Behind a small door in a robot's rear panel lie the fuse, the isolator and the charger socket. Design the door. Staff must open it by hand without a handle, and it should look like part of the panel.

- Opening: 190 × 63 mm, corners 15.5 mm radius, in a white plastic skin 2.7 mm thick.
- A flange behind the skin, level with its back, supports the door.
- Below a line 8 mm under the opening's middle the flange drops back by 4.5 mm over the full width, so a press there tilts the door.
- Two magnets, 8 mm across and 3 mm thick, are glued to the door's back on its centreline, 85 mm to each side. The flange has pockets for them.
- The outer face may differ from the skin by 0.5 mm.
- It is wiped with disinfectant.
- 500 a year.

With support, tilt and hold all given by the neighbours, the door can be a flat plate. It is routed from white ABS sheet, which matches the skin and needs no tool. A laser would melt and brown the edge, and ABS gives off hydrogen cyanide when it burns.

Size follows from the seam: 187 × 60 mm with 14 mm corners leaves 1.5 mm all round. Standard 3 mm sheet lies on the flange and stands 0.3 mm proud of the skin, inside the 0.5 mm allowed.

The tilt works out as follows. The lower edge is 22 mm below the tilting line and can go in by 4.5 mm, an angle of nearly 12°. The upper edge, 38 mm above the line, then comes out by about 8 mm, enough for a fingertip to pull the door off its magnets. The back stays smooth for gluing, and the magnets end 4.5 mm inside the edge.

The model, in CadQuery:

```python
"""Service flap."""

import cadquery as cq

FLAP_W = 187
FLAP_H = 60
FLAP_R = 14
FLAP_T = 3


result = (
    cq.Workplane("XY")
    .rect(FLAP_W, FLAP_H)
    .extrude(FLAP_T)
    .edges("|Z")
    .fillet(FLAP_R)
)
```
